The tail of a motor comes up to the open top of the robot's wrist, with two plugs on it. Cover them. The datum is the flat top face of the wrist, and the origin its middle.

- Face: 72 mm in x and 61 mm in y, narrowing to 54 mm in y at its two ends. M3 threads, 6 mm deep, at (±26, ±24).
- Plugs and the bend of their wires need 25 mm above the face, in the middle.
- A foam gasket, 1.5 mm thick, runs round the edge and should end up 1 mm thick.
- The wrist swings about an axis parallel to x, 36 mm below the face. It moves between walls 76 mm apart in x, and its top passes a hollow wall, 95 mm from that axis in the middle and 77 mm at x = ±32.

The cap is in plain view, near the workpiece, and gets touched and wiped. It comes off when the wires are changed. One per robot, 1,500 a year.

White ABS, moulded in its own colour, needs no paint on a part that is often wiped. The wall is 2.5 mm, and 2 mm round the screws' scallops.

The foot is 71.5 × 57.5 mm, which leaves 2.2 mm to the wall on each side as the wrist swings. Near its corners it overhangs the narrowing face by up to 0.8 mm, less than the width of the gasket. The cap is 33 mm high, so on the gasket there are 31.5 mm inside for the plugs and wires.

It narrows upward to 63.5 × 39.5 mm. The strong taper in y pulls in the corners that swing farthest: the top edge stays within √(70² + 20²) = 73 mm of the axis, and the wall comes no nearer than 77. It also frees the part from its mould. The top edges are rounded to R4.

The four screws lie in scallops that open wide toward the corners, each with a 3 mm floor, so a driver comes straight down past the sloping sides. Pads 1 mm high under them rest on the wrist and stop the gasket at its right thickness.

The model, in CadQuery:

```python
"""Wrist cap. Its rim is on z = 0, which lies 1 mm above the wrist's face; the pads reach down to the face."""

import math
import cadquery as cq

SKIN = 2.5
GASKET_GAP = 1
SCALLOP_R = 3.4
SCALLOP_FLOOR = 3
LIMITER_R = 2.8
CAP, CAP_HEIGHT, CAP_TAPER, CAP_SCREWS = (71.5, 57.5), 34, (4, 9), (26, 24)
FLARE, BLEND = 15, 1


def four(u, v):
    return [(u, v), (-u, v), (-u, -v), (u, -v)]


def arcs(circles, inset=0):
    """Start, middle and end of each arc of an outline that runs anticlockwise round circles (u, v, r)."""
    normals = [math.atan2(b[1] - a[1], b[0] - a[0]) - math.acos((a[2] - b[2]) / math.dist(a[:2], b[:2]))
               for a, b in zip(circles, circles[1:] + circles[:1])]
    found = []
    for (u, v, r), enter, leave in zip(circles, normals[-1:] + normals, normals):
        sweep = (leave - enter) % (2 * math.pi)
        angles = [enter + sweep * k / 2 for k in range(3)]
        found.append([(u + (r - inset) * math.cos(a), v + (r - inset) * math.sin(a)) for a in angles])
    return found


def outline(z, circles, inset=0):
    bends = arcs(circles, inset)
    wire = cq.Workplane("XY", origin=(0, 0, z)).moveTo(*bends[0][0])
    for a, b in zip(bends, bends[1:] + bends[:1]):
        wire = wire.threePointArc(a[1], a[2]).lineTo(*b[0])
    return wire.close().val()


def plate(width, length, r):
    u, v = width / 2 - r, length / 2 - r
    return [(-u, -v, r), (u, -v, r), (u, v, r), (-u, v, r)]


def scallop(x, y, way, grow, floor):
    circles = [(0, 0, SCALLOP_R + grow), (20, 0, SCALLOP_R + grow + FLARE)]
    body = cq.Solid.makeLoft([outline(floor, circles), outline(floor + 50, circles, -1.8)], True)
    return cq.Workplane(obj=body).rotate((0, 0, 0), (0, 0, 1), way).translate((x, y, 0))


CAP_FOOT, CAP_HEAD = plate(*CAP, 7), plate(CAP[0] - 2 * CAP_TAPER[0], CAP[1] - 2 * CAP_TAPER[1], 6)
SCREWS = [(x, y, math.copysign(90 - math.copysign(42, x), y)) for x, y in four(*CAP_SCREWS)]


def wrist_cap_body(inset):
    """The outside, or with the wall as inset the room inside."""
    foot = outline(-0.5 if inset else 0, CAP_FOOT, inset)
    head = outline(CAP_HEIGHT - GASKET_GAP - inset, CAP_HEAD, 0.85 * inset)
    body = cq.Workplane(obj=cq.Solid.makeLoft([foot, head], True))
    return body.faces(">Z").edges().fillet(4 - inset)


def shell_outside():
    outside = wrist_cap_body(0)
    for screw in SCREWS:
        outside = outside.cut(scallop(*screw, 0, SCALLOP_FLOOR))
    pads = cq.Workplane("XY").pushPoints(four(*CAP_SCREWS)).circle(LIMITER_R).extrude(-GASKET_GAP)
    return outside.union(pads)


def shell_inside():
    """The room, blended where the scallops' walls cut into it."""
    inside = wrist_cap_body(SKIN)
    drawn = list(inside.edges().vals())
    for screw in SCREWS:
        wall = scallop(*screw, SKIN - 0.7, -2)
        drawn += wall.edges().vals()
        inside = inside.cut(wall)
    drawn = cq.Compound.makeCompound(drawn)

    def is_cut(edge):
        """Whether an edge lies on none of the edges of the room or the scallops."""
        return cq.Vertex.makeVertex(*edge.positionAt(0.5).toTuple()).distance(drawn) > 1e-3

    return inside.edges().filter(is_cut).fillet(BLEND)


cover = shell_outside().cut(shell_inside())

# screw holes
hole = (
    cq.Workplane("XZ")
    .polyline([(0, -1), (1.8, -1), (1.7, SCALLOP_FLOOR), (0, SCALLOP_FLOOR)])
    .close()
    .revolve(360, (0, 0), (0, 1))
)
for x, y in four(*CAP_SCREWS):
    cover = cover.cut(hole.translate((x, y, 0)))

result = cover
```
